The front end of a robot car's box is a cross-piece that joins the nose, both front wheels, the side walls and the lid. Datum: x from the centre line, y back from the front face, z up from the underside.

- The walls seat its ends at x = ±38. The floor begins at y = 16.
- The lid lies on top, at z = 28 in front and rising 8.75 degrees to the rear. Its M3 screw, 8 mm along the slope at x = 0, is opened often.
- Each front wheel hangs on a 4 x 40 wood screw at y = 8, z = 7, which enters the end by 27 mm.
- Two 3.5 x 35 screws at x = ±10, z = 18 pull the nose against the front face from behind. Their heads must not stand out.
- The nose passes on bumps of 80 N, 31.5 mm above the underside.
- Needed: 50 a year.

Nose, wheels and lid all hang on screws, so the piece is solid pine, sawn from strip to 76 mm with a sloping top. It fills the 16 mm in front of the floor, and its flat front face backs the nose in a bump.

The wheel screws run into end grain, which grips less well than side grain. They therefore get 2.8 mm pilots 28 mm deep. The first 5 mm is opened to 4.1 mm for the plain shank, so that it does not split the end.

A lid screw driven straight into pine would soon wear its thread. A 4 mm hole, 10 mm deep and square to the slope, takes a screw-in brass insert of 5 x 8 mm instead.

The nose screws pass through 3.8 mm holes, countersunk at the back. The insert's hole lies midway between them, with about 6 mm of wood on each side.

CAD program (OpenSCAD, mm):

```openscad
// Front block.

$fn = 96;

PLY = 4;
BOX_W = 80;
REBATE = PLY / 2;
INSIDE_W = BOX_W - 2 * PLY;
HOUSED_W = INSIDE_W + 2 * REBATE;
FRONT_H = 28;
BONNET_H = 44;
BONNET_L = 104;
SLOPE = atan2(BONNET_H - FRONT_H, BONNET_L);
FRONT_BLOCK_L = 16;
LID_SCREW_AT = 8;
INSERT_PILOT = 4;
INSERT_PILOT_DEPTH = 10;
NOSE_SCREW_X = 10;
NOSE_SCREW_Z = 18;
NOSE_SCREW_D = 3.5;
PILOT = [[2.2, 1.6], [2.5, 1.8], [2.9, 2.1], [3.5, 2.4], [4, 2.8]];
CLEAR = [[2, 2.2], [2.2, 2.4], [2.5, 2.7], [2.9, 3.2], [3, 3.2], [3.5, 3.8], [4, 4.1]];
FRONT_PILOT_DEPTH = 28;
PIVOT_D = 4;
PIVOT_SEAT = 5;
FRONT_AXLE = [8, 7];
BOTH = [1, -1];  // the car's left, then its right
eps = 0.01;

// A hole of diameter d, sunk from z = 0 to the given depth.
module hole(d, depth) {
    translate([0, 0, -depth])
        cylinder(h = depth + eps, d = d);
}

// A through hole with a 90 degree countersink of radius head_r at z = 0.
module countersunk_hole(d, head_r, depth) {
    hole(d, depth);
    translate([0, 0, -head_r])
        cylinder(h = head_r + eps, r1 = 0, r2 = head_r + eps);
}

// A length of planed strip, along x.
module strip(section, length) {
    rotate([90, 0, 90])
        linear_extrude(height = length, center = true)
            polygon(section);
}

FRONT_BLOCK_SECTION = [
    [0, 0],
    [FRONT_BLOCK_L, 0],
    [FRONT_BLOCK_L, FRONT_H + FRONT_BLOCK_L * tan(SLOPE)],
    [0, FRONT_H]
];

difference() {
    strip(FRONT_BLOCK_SECTION, HOUSED_W);

    // Axle pivots
    for (s = BOTH)
        translate([s * HOUSED_W / 2, FRONT_AXLE[0], FRONT_AXLE[1]])
            rotate([0, s * 90, 0]) {
                hole(lookup(PIVOT_D, PILOT), FRONT_PILOT_DEPTH);
                hole(lookup(PIVOT_D, CLEAR), PIVOT_SEAT);
            }

    // Lid screw insert, square to the sloping top
    translate([0, 0, FRONT_H])
        rotate([SLOPE, 0, 0])
            translate([0, LID_SCREW_AT, 0])
                hole(INSERT_PILOT, INSERT_PILOT_DEPTH);

    // Nose screws, countersunk from the tail side
    for (s = BOTH)
        translate([s * NOSE_SCREW_X, FRONT_BLOCK_L, NOSE_SCREW_Z])
            rotate([-90, 0, 0])
                countersunk_hole(lookup(NOSE_SCREW_D, CLEAR), NOSE_SCREW_D, FRONT_BLOCK_L + eps);
}
```
